This part carries and latches the push-and-turn knob of a valve's manual override. Heights are from the top face of the pole plug it is fixed in.

- Pole plug bore: 9.1 down to -7, M9 x 0.75 to -17, 8.25 to -23, then a 4.1 seal pocket to -27.5. The part must close that pocket, leaving 3.1 for the rod's seal.
- Rod: 1.5 across, on the axis.
- Knob: stem 6.3 across, its end at -3; grip underside at +9 when latched. It must stop after 1 mm of push.
- Spring: 6 outside, 18 long when latched, under the stem.
- Latch pin: 1.5 across, 1.2 off centre, reaching 5.5 out on one side. Latched at +2.65, it must not turn. Pushed 1 down, it turns half a turn anticlockwise, then rises to +6.15 and stays.
- A nut with an 11.9 bore surrounds the part up to +8.3.
- Loads: 61 N upward on the pin, 200 N of hand push, and 207 bar of oil in the seal pocket, which pushes the part up with 237 N.
- 10,000 a year.

The latch track and the knob's bore wear, while the thread only holds, so I turn the guide from 11SMnPb30 and case-harden only the 13 mm above the thread, which is the head and the rest of the knob's bore. The bore is honed to 6.4 mm and the part is zinc plated.

Most of its 32.4 mm length is sunk in the pole plug. A 4.02 mm nose closes the seal pocket behind the back-up ring. The floor, 3.4 mm thick with the nose included, carries the spring and passes the rod through a 1.55 mm hole.

The head is 11.5 mm across to clear the nut, with flats 10 mm apart for a spanner. Its top at +8 stops the knob after 1 mm.

The track is 1.8 mm wide for the 1.5 mm pin. A notch 0.8 mm deep blocks turning until the knob is pushed. A cross leg leads half way round to a lengthwise leg, whose closed end holds the pin at +6.15. Two cuts from opposite sides make the whole track, with round ends left by the cutter.

CAD program (CadQuery, mm):

```python
"""Guide. Z = 0 is its lower end, 24.4 mm below the top face of the pole plug."""

import cadquery as cq

EDGE = 0.3  # broken edges
GUIDE_THREAD_D = 9
STROKE = 2.5  # the rod lifts the valve's armature so far
NOTCH = 0.8
IDLE = 1  # the rod rises so far before it lifts the armature
PULL = IDLE + STROKE
STEM_D = 15.8
GLAND_D = 4.1
ROD_D = 1.5
GUIDE_L, GUIDE_HEAD_D, GUIDE_HEAD_Z, GUIDE_AF = 32.4, 11.5, 24.4, 10
GUIDE_NOSE_D, GUIDE_NOSE_L, ROD_HOLE_D = GLAND_D - 0.08, 1.9, ROD_D + 0.05  # the nose shuts the gland behind the back-up ring
GUIDE_TAIL_D = 8
GUIDE_THREAD_Z = 9.4
GUIDE_BORE, GUIDE_BORE_L, SPRING_BORE, GUIDE_FLOOR = 6.4, 13, 6.3, 3.4
LATCH_PIN_Y = 1.2
SLOT_W, SLOT_Z = 1.8, 25.2
NOTCH_TOP_Z = SLOT_Z + SLOT_W + NOTCH
LEG_TOP_Z = NOTCH_TOP_Z + PULL


def half_section(*corners):
    """A closed profile to revolve about Z, from (diameter, height) corners."""
    return cq.Workplane("XZ").polyline([(d / 2, z) for d, z in corners]).close()


lead = (GUIDE_THREAD_D - GUIDE_TAIL_D) / 2
guide = (
    half_section(
        (0, 0), (GUIDE_NOSE_D, 0), (GUIDE_NOSE_D, GUIDE_NOSE_L), (GUIDE_TAIL_D - 2 * EDGE, GUIDE_NOSE_L),
        (GUIDE_TAIL_D, GUIDE_NOSE_L + EDGE), (GUIDE_TAIL_D, GUIDE_THREAD_Z), (GUIDE_THREAD_D, GUIDE_THREAD_Z + lead),
        (GUIDE_THREAD_D, GUIDE_HEAD_Z), (GUIDE_HEAD_D, GUIDE_HEAD_Z), (GUIDE_HEAD_D, GUIDE_L - EDGE),
        (GUIDE_HEAD_D - 2 * EDGE, GUIDE_L), (0, GUIDE_L))
    .revolve(360, (0, 0, 0), (0, 1, 0))
    .intersect(cq.Workplane("XY").box(STEM_D, GUIDE_AF, GUIDE_L, centered=(True, True, False)))
    .faces(">Z").workplane(origin=(0, 0, GUIDE_L))
    .cboreHole(SPRING_BORE, GUIDE_BORE, GUIDE_BORE_L, GUIDE_L - GUIDE_FLOOR)
    .moveTo(0, 0)
    .cskHole(ROD_HOLE_D, GUIDE_BORE + 2 * EDGE, 90)
)
for side, top in (1, NOTCH_TOP_Z), (-1, LEG_TOP_Z):  # latch notch and lengthwise leg, each with half of the cross leg
    slot = (
        cq.Workplane("YZ", origin=(0, side * LATCH_PIN_Y, SLOT_Z))
        .rect(STEM_D, SLOT_W, centered=False)
        .extrude(side * STEM_D)
        .moveTo(0, (top - SLOT_Z) / 2)
        .slot2D(top - SLOT_Z, SLOT_W, 90)
        .extrude(side * STEM_D)
    )
    guide = guide.cut(slot)

result = guide
```
